- The main plate of a driven wheel for a robot of 130 mg, where each milligram counts.
- Centre: a 2.0 mm shaft, to which the disc is fixed. Its inner face also rests on the end of a tube, 2.3 mm outside.
- Outer face: carries a flat spiked rim with a 6.7 mm bore. The rim's spikes run from 7.4 mm at their roots to 8.0 mm at their tips, and their full depth must stay free to bite into paper.
- A thin star that centres the rim is glued on the same face, inside the rim.
- Load: up to 0.4 mN of weight, since the robot's balance lies to one side, and up to 25 µN m of torque if the wheel jams.
- Dry, indoors.
- Two to a robot: 20 a year.

Mass decides the shape. The disc is 0.05 mm aluminium foil, cut by laser, with six windows between diameters of 2.8 and 6.0 mm. They take out 16.2 mm² of foil, or 16.2 × 0.05 × 2.68 = 2.2 mg a disc.

The outside is 7.4 mm, level with the roots of the spikes, so the rim is backed over its whole width while the spikes stand free. The band outside the windows is 0.7 mm wide; the rim covers its outer half.

Six spokes, each a wedge of 16°, join band and hub. They are 0.39 mm wide at the hub and 0.84 mm at the band, and the window corners are rounded to 0.04 mm. The bore is 2.02 mm, which leaves 0.01 mm all round for glue. The hub land, 2.8 mm across, covers the end of the 2.3 mm tube.

The part in CadQuery (millimetres):

```python
"""Spoked disc."""

import math
import cadquery as cq

FOIL = 0.05  # aluminium
KERF = 0.08  # the laser's finest focus, and so the narrowest slot
CORNER_R = KERF / 2  # inside corners of cut foil
GLUE_PLAY = 0.02  # across a glued seat
DISC_D = 7.4
WINDOW_D = 6.0
HUB_D = 2.8
SPOKES = 6
SPOKE_ANGLE = 16
SHAFT_D = 2.0


def polar(r, degrees):
    return r * math.cos(math.radians(degrees)), r * math.sin(math.radians(degrees))


d = DISC_D
window_d = WINDOW_D

half = 180 / SPOKES - SPOKE_ANGLE / 2
sector = (
    cq.Workplane("XY")
    .polyline([(0, 0), polar(window_d, 90 - half), polar(window_d, 90 + half)])
    .close()
    .extrude(FOIL)
)
window = (
    cq.Workplane("XY")
    .circle(window_d / 2)
    .circle(HUB_D / 2)
    .extrude(FOIL)
    .intersect(sector)
    .edges("|Z")
    .fillet(CORNER_R)
)

part = cq.Workplane("XY").circle(d / 2).circle((SHAFT_D + GLUE_PLAY) / 2).extrude(FOIL)
for i in range(SPOKES):
    part = part.cut(window.rotate((0, 0, 0), (0, 0, 1), i * 360 / SPOKES))

result = part
```
